A small stand is needed on the side wall of a robot's bed. It holds the fixed end of a cable chain and one corner of the connector shelf.

Origin: middle of the wall's top, which is 10 mm wide. x runs across, outwards negative; y up; z along the bed. Two M4 screws come up through the wall at z 5 and 15. The shelf's underside lies at y 95.5, with an M4 screw at x -61, z 10. The chain's end flange bears on the plane z 20, centred on (-25, 73), with M3 screws 15.5 mm to each side. Three cables pass there in a split grommet for a 22 x 10 mm window.

A moving plate sweeps past: above y 75, stay outside x -4. Someone plugging in connectors may push the shelf down with 100 N. Dry air. 150 pieces a year.

The shelf screw stands 61 mm outside the wall, so the foot is a leaning bracket. I mill it as a flat profile from 6061, 20 mm thick. All the shape then comes from one side, and only the edge threads need a jig. The thickness takes both wall screws side by side, 10 mm apart.

The weak place is the neck above the wall, 10 mm wide and 20 mm thick. A 100 N push on the shelf bends it with 6.1 N m, which is 18 MPa. The two M4 threads are 11 mm deep, since they hold that moment on a 10 mm wide base.

Higher up, the profile widens round the cable window, which has 4.5 mm corner radii to suit the grommet. Its inner edge stays at x -5, clear of the moving plate. A short arm then leads out to the shelf and ends in a flat, 17 mm wide.

The model, in OpenSCAD:

```openscad
// Chain foot. x and y are measured from the axis of the robot's column: the middle of the wall's top lies at (-60, -120, 0).

$fn = 96;
eps = 0.01;

PITCH = [[3, 0.5], [4, 0.7]];  // ISO metric coarse
DRILL_POINT = 0.3;  // of a 118 degree drill, times its diameter

AXIS_HEIGHT = 165;  // column axis over the bed's back
FRAME_WIDTH = 130;
BED_HEIGHT = 45;
BED_WALL = 10;
BED_TOP = BED_HEIGHT - AXIS_HEIGHT;
WALL_MIDDLE = (FRAME_WIDTH - BED_WALL) / 2;
FOOT_THICK = 20;
FOOT_SCREWS_Z = [5, 15];
SHELF_UNDER = -24.5;
FOOT_TOP_X = -121;
CHAIN_X = -85;
CHAIN_START_Y = -47;
CHAIN_FOOT_SCREWS = [for (side = [-1, 1]) [CHAIN_X + side * 15.5, CHAIN_START_Y]];
FOOT_OUTLINE = [
    [-65, BED_TOP], [-55, BED_TOP], [-55, -100, 20], [-65, -62, 20], [-65, -34, 4], [-104, -34, 8], [-112, SHELF_UNDER],
    [-129, SHELF_UNDER], [-129, -40, 8], [-106, -62, 20], [-65, -104, 12]
];
FOOT_WINDOW = [22, 10, 4.5];  // length, width, corner radius

function xy(p) = [p[0], p[1]];
function unit(v) = v / norm(v);

// The arc that rounds corner p, between its neighbours
function arc(p, before, after, r) =
    let (
        a = unit(before - p),
        b = unit(after - p),
        half = acos(a * b) / 2,
        centre = p + unit(a + b) * r / sin(half),
        start = p + a * r / tan(half) - centre,
        from = atan2(start[1], start[0]),
        turn = sign(cross(-a, b)) * (180 - 2 * half),
        steps = max(1, ceil($fn * abs(turn) / 360))
    )
    [for (i = [0 : steps]) centre + r * [cos(from + turn * i / steps), sin(from + turn * i / steps)]];

// A flat shape through [x, y] or [x, y, corner radius]
module outline(points) {
    n = len(points);
    polygon([
        for (i = [0 : n - 1])
            each len(points[i]) == 2
                ? [points[i]]
                : arc(xy(points[i]), xy(points[(i + n - 1) % n]), xy(points[(i + 1) % n]), points[i][2])
    ]);
}

// Runs down from the origin
module tapped(thread, depth) {
    pitch = lookup(thread, PITCH);
    pilot = thread - pitch;
    pilot_depth = depth + 2 * pitch;
    rotate_extrude()
        polygon([
            [0, eps], [thread / 2, eps], [thread / 2, -depth], [pilot / 2, -depth],
            [pilot / 2, -pilot_depth], [0, -pilot_depth - DRILL_POINT * pilot]
        ]);
}

module window() {
    r = FOOT_WINDOW[2];
    translate([CHAIN_X, CHAIN_START_Y])
        offset(r = r)
            square([FOOT_WINDOW[0] - 2 * r, FOOT_WINDOW[1] - 2 * r], center = true);
}

module foot() {
    difference() {
        linear_extrude(height = FOOT_THICK)
            difference() {
                outline(FOOT_OUTLINE);
                window();
            }

        // chain screws
        for (spot = CHAIN_FOOT_SCREWS)
            translate([spot[0], spot[1], FOOT_THICK])
                tapped(3, 8);

        // bed screws
        for (z = FOOT_SCREWS_Z)
            translate([-WALL_MIDDLE, BED_TOP, z])
                rotate([90, 0, 0])
                    tapped(4, 11);

        // shelf screw
        translate([FOOT_TOP_X, SHELF_UNDER, FOOT_THICK / 2])
            rotate([-90, 0, 0])
                tapped(4, 9);
    }
}

foot();
```
